- Slides in a gripper and carries one jaw. Depths from the jaw face; lengths from a 5 mm pin pressed through it.
- Jaw: 12.04 mm groove, 1 mm deep; M5 screw 10 mm outward of the pin.
- Guides: faces 19 mm apart, 2 to 14 mm deep, each with a 90 degree groove centred 9.5 mm deep. The floor between them is at 14.5 mm.
- Crossed rollers, 4 x 3.8 mm, five a side at 4.05 mm pitch; they move 4.5 mm while the finger moves 9 mm.
- A 1.5 mm plate on each end, with M2 screws 10 mm apart, 5.2 mm deep, keeps the rollers in.
- Closed, the pin is 9.5 mm from the mirror line between the two fingers.
- Pin collar behind, 13.7 mm deep.
- Worst roller: about 350 N.
- 2,000 a year.

A roller pressed with 350 N on a 3 mm line gives about 1,450 MPa, so the grooves must be hard. I use 420 stainless, milled, drilled and tapped soft, hardened to 55 HRC, then ground in the grooves, pin bore and jaw seat.

The roller row is 4 x 4.05 + 4 = 20.2 mm long and shifts 4.5 mm, so the finger is 25 mm long. Its inner end is 7 mm from the pin, which leaves 2.5 mm to the mirror line for the end plate. The body is 18.6 mm wide, 0.2 mm clear of each guide.

Each groove flares over its last 1.5 mm so that rollers can be pushed in, and has a 1 mm relief slot at its bottom. The jaw seat is 11.97 mm wide and stands 2 mm above the shoulders, level with the guides' front. The M5 thread is 10 mm deep, with its drill run right through. Inner corners at the seat have a 0.5 mm radius against quench cracks.

The model, in build123d:

```python
"""Finger. x = 0 is the inner end, z = 0 the face that the jaw sits on."""

from math import radians, sqrt, tan
from build123d import *

GUIDE_S = 2
LEAD_IN = 0.3
QUENCH_R = 0.5
DRILL_POINT = 118
TAP_DRILL = {2: 1.6, 3: 2.5, 4: 3.3, 5: 4.2}
GUIDE_Y = 9.5
VEE_S, VEE_RELIEF_W, VEE_RELIEF_DEPTH = 9.5, 1, 3.3
VEE_LEAD, VEE_LEAD_L = 0.35, 1.5  # each groove flares at its ends
ROLLER_D = 4
ROLLER_PRELOAD = 0.001  # the preload screws, set to 0.12 N m, push one guide in until the play is gone and each roller is squeezed by this much
VEE_HALF = (ROLLER_D - ROLLER_PRELOAD) / sqrt(2)
FINGER_L, FINGER_W, FINGER_T = 25, 18.6, 13.7
SEAT_W, SEAT_PLAY = 12, 0.03  # jaw seat 12 0/-0.05
PIN_X = 7
PIN_D = 5
JAW_SCREW_X = 17
JAW_TAP_DEPTH = 10
ROW_Y = (GUIDE_Y + FINGER_W / 2) / 2
VEE_DEPTH = VEE_HALF - (GUIDE_Y - ROW_Y)
PLATE_SCREW_Y = 5
PLATE_SCREW_S = 5.2
PLATE_TAP = (2, 4.5, 6)
FINGER_ENDS = [Plane((x, 0, PLATE_SCREW_S), x_dir=(0, way, 0), z_dir=(way, 0, 0)) for x, way in ((0, -1), (FINGER_L, 1))]


def half_section(points):
    """The half section of a turned shape, from (radius, z) corners."""
    with BuildSketch(Plane.XZ) as section:
        Polygon(*points, align=None)
    return section.sketch


def drilled_hole(d, depth, pilot_d, pilot_depth, chamfer=LEAD_IN, pointed=True):
    """A tapped or reamed blind hole below z = 0: countersunk mouth, full size to depth, then what the drill leaves."""
    point = pilot_d / 2 / tan(radians(DRILL_POINT / 2)) if pointed else 0
    with BuildPart() as hole:
        revolve(half_section([(0, 0), (d / 2 + chamfer, 0), (d / 2, -chamfer), (d / 2, -depth), (pilot_d / 2, -depth),
                              (pilot_d / 2, -pilot_depth), (0, -pilot_depth - point)]), Axis.Z)
    return hole.part


def tapped(d, depth, drilled, pointed=True):
    return drilled_hole(d, depth, TAP_DRILL[d], drilled, pointed=pointed)


def countersink(d, chamfer=LEAD_IN):
    """The 90 degree mouth of a through hole, below z = 0."""
    with BuildPart() as mouth:
        revolve(half_section([(0, 0), (d / 2 + chamfer, 0), (0, -d / 2 - chamfer)]), Axis.Z)
    return mouth.part


def from_below(points, z=0):
    return [Location((x, y, z), (180, 0, 0)) for x, y in points]


def vee_groove(x0, x1, face_y, into, z):
    """A 90 degree roller groove with its relief and flared ends, in a face at face_y; into is the way into the metal."""
    with BuildPart() as groove:
        for x, depth in ((x0, VEE_DEPTH + VEE_LEAD), (x0 + VEE_LEAD_L, VEE_DEPTH), (x1 - VEE_LEAD_L, VEE_DEPTH), (x1, VEE_DEPTH + VEE_LEAD)):
            with BuildSketch(Plane.YZ.offset(x)):
                Polygon((face_y, z - depth), (face_y + into * depth, z), (face_y, z + depth), align=None)
        loft(ruled=True)
        with Locations(((x0 + x1) / 2, face_y, z)):
            Box(x1 - x0, 2 * VEE_RELIEF_DEPTH, VEE_RELIEF_W)
    return groove.part


with BuildPart() as finger:
    with BuildSketch(Plane.YZ) as section:
        Rectangle(SEAT_W - SEAT_PLAY, FINGER_T, align=(Align.CENTER, Align.MIN))
        with Locations((0, GUIDE_S)):
            Rectangle(FINGER_W, FINGER_T - GUIDE_S, align=(Align.CENTER, Align.MIN))
        fillet(section.vertices().group_by(Axis.Y)[1].sort_by(Axis.X)[1:3], QUENCH_R)
    extrude(amount=FINGER_L)
    for side in (-1, 1):
        add(vee_groove(0, FINGER_L, side * FINGER_W / 2, -side, VEE_S), mode=Mode.SUBTRACT)
    with Locations((PIN_X, 0)):
        Hole(PIN_D / 2)
    with Locations((PIN_X, 0, FINGER_T)):
        add(countersink(PIN_D), mode=Mode.SUBTRACT)
    with Locations(*from_below([(JAW_SCREW_X, 0)])):
        add(tapped(5, JAW_TAP_DEPTH, FINGER_T), mode=Mode.SUBTRACT)
    with Locations(*FINGER_ENDS):
        with GridLocations(2 * PLATE_SCREW_Y, 0, 2, 1):
            add(tapped(*PLATE_TAP), mode=Mode.SUBTRACT)

result = finger.part
```
